Robot fingers grip with bare metal faces 25.8 mm wide: one flat 22 mm long at each tip, and behind it a vee with two flanks 25 mm long. This part lines all three faces of both fingers, so 360 are needed a year. When the gripper is shut, the tips' metal edges stand 11.2 mm apart and each face leans 10.6° inward; the linings must then touch, to hold thin things. A pair must hold 10 kg by friction with 190 N on each finger, and survive 500 N, on wet, dusty or painted objects.

Holding 98 N with two faces at 190 N asks for a friction of 98 / 380 = 0.26. Natural rubber gives more than that on most clean, dry surfaces. On smooth paint that is wet or dusty it can give less, so there 190 N isn't sure to hold 10 kg. Such a load must be gripped with the full 500 N on each finger, which asks for only 98 / 1000 = 0.10.

Thickness follows from the shut position. Each lining has to fill half of 11.2 mm at the tip's edge. At 6 mm the two meet there with a squeeze of about 0.3 mm each, enough to hold a wire or a sheet of paper.

One size serves all three faces: 25.8 mm wide to match the finger and 22 mm long to match the tip, which leaves 3 mm bare on a vee's flank. At 500 N the pressure is 500 / (25.8 x 22) = 0.9 MPa where a pad lies flat on the load, mild for solid rubber. On a thin load the faces lean and press mostly with the tips' edges, which see about 2 MPa; solid rubber survives that too, but wears there first. The corners are rounded to 3 mm so that they don't start to peel. The pad is cut from sheet and glued on, and a worn one is cheap to replace.

The model, in CadQuery:

```python
"""Finger pad."""

import cadquery as cq

FINGER_T = 25.8
PAD_T = 6
PAD_L = 22

result = (
    cq.Workplane("XY")
    .box(FINGER_T, PAD_L, PAD_T, centered=(True, False, False))
    .edges("|Z")
    .fillet(3)
)
```
